Each side of a 320 kg machine stands on a lower rail, which ties the front post to the rear post and carries two castors. All distances are from the rail's front end.

The posts are 40 × 40 mm and stand 680 mm apart, with 8 mm T-slots facing the rail. A third upright stands on top at 510 mm. Two floor rails meet the inner side at 210 and 520 mm. These three are each held by an M8 screw from their own end, with a nut in this rail.

The castors have M8 stems 25 mm long, at 75 and 605 mm, and a 36 mm plate that bears on the underside. On an uneven floor two diagonal castors can carry the whole machine.

The outer side is visible and gets wiped. One design should serve left and right: 50 a year.

The castors decide the strength of this rail. With 160 kg on one of them, 1,570 N acts 75 mm from a post, and the bending moment is 1,570 × 75 × 605 / 680 = 105 N·m. A 40 × 40 mm profile keeps a section modulus of about 6,000 mm³ at the castor's hole, so the stress stays under 20 MPa. That is little for 6063-T6.

The profile is sawn to 680 mm, drilled and anodised. It has two T-slots, one upward for the third upright and one inward for the floor rails. The outer and lower faces are closed.

The M8 castor holes are 30 mm deep, so that the stems bite in the core as well as in the 4.5 mm skin. They lie 75 mm from either end, so the rail fits the other side when it is turned end for end.

Pockets 20.5 mm wide in the upper slot, 20 mm from each end, take the anchors that pull the rail against the posts.

The model, in CadQuery:

```python
"""Sill, as it lies on the left side: z runs along it from its front end, x is up and y points inward."""

import cadquery as cq

DEPTH = 760
BAR = 40
SLOT_W = 8.2
SLOT_LIP = 4.5
SLOT_FLOOR = 7.5
CORE_D = 6.8
BAR_CORNER = 3
CROSS_THREAD_L = 30
ANCHOR_D = 20.5
ANCHOR_DEPTH = 16
ANCHOR_Z = 20
HALF = BAR / 2
CORNER_SLOTS = (0, 90)
SLOT_CHAMBER = [(SLOT_FLOOR, -5), (12.5, -10), (HALF - SLOT_LIP, -10), (HALF - SLOT_LIP, 10), (12.5, 10), (SLOT_FLOOR, 5)]
SIDE_L = DEPTH - 2 * BAR
CASTOR_Y = (115, 645)


def profile(length, slots=CORNER_SLOTS):
    """Clean-room profile 40 x 40, slot 8: only the upper and the inner slot are open."""
    bar = cq.Workplane("XY").rect(BAR, BAR).extrude(length).edges("|Z").fillet(BAR_CORNER)
    core = cq.Workplane("XY").circle(CORE_D / 2).extrude(length)
    corners = cq.Workplane("XY").rarray(29, 29, 2, 2).circle(2.5).extrude(length)
    bar = bar.cut(core).cut(corners)

    chamber = cq.Workplane("XY").polyline(SLOT_CHAMBER).close().extrude(length)
    for angle in (0, 90, 180, 270):
        bar = bar.cut(chamber.rotate((0, 0, 0), (0, 0, 1), angle))

    slot = (
        cq.Workplane("XY")
        .center(HALF - SLOT_LIP / 2, 0)
        .rect(SLOT_LIP + 1, SLOT_W)
        .extrude(length)
    )
    for angle in slots:
        bar = bar.cut(slot.rotate((0, 0, 0), (0, 0, 1), angle))
    return bar


def frame_rail(length, slots=CORNER_SLOTS):
    """Near each end the slot that faces +x is drilled out for an anchor"""
    rail = profile(length, slots)
    floor = HALF - ANCHOR_DEPTH
    anchor = (
        cq.Workplane("XZ")
        .moveTo(HALF, 0)
        .lineTo(HALF, ANCHOR_D / 2)
        .lineTo(floor, ANCHOR_D / 2)
        .lineTo(floor - 0.3 * ANCHOR_D, 0)  # the drill's point
        .close()
        .revolve(360, (0, 0), (1, 0))
    )
    for z in (ANCHOR_Z, length - ANCHOR_Z):
        rail = rail.cut(anchor.translate((0, 0, z)))
    return rail


castor_holes = (
    cq.Workplane("YZ", origin=(-HALF, 0, 0))
    .pushPoints([(0, y - BAR) for y in CASTOR_Y])
    .circle(8 / 2)
    .extrude(CROSS_THREAD_L)
)

result = frame_rail(SIDE_L).cut(castor_holes)
```
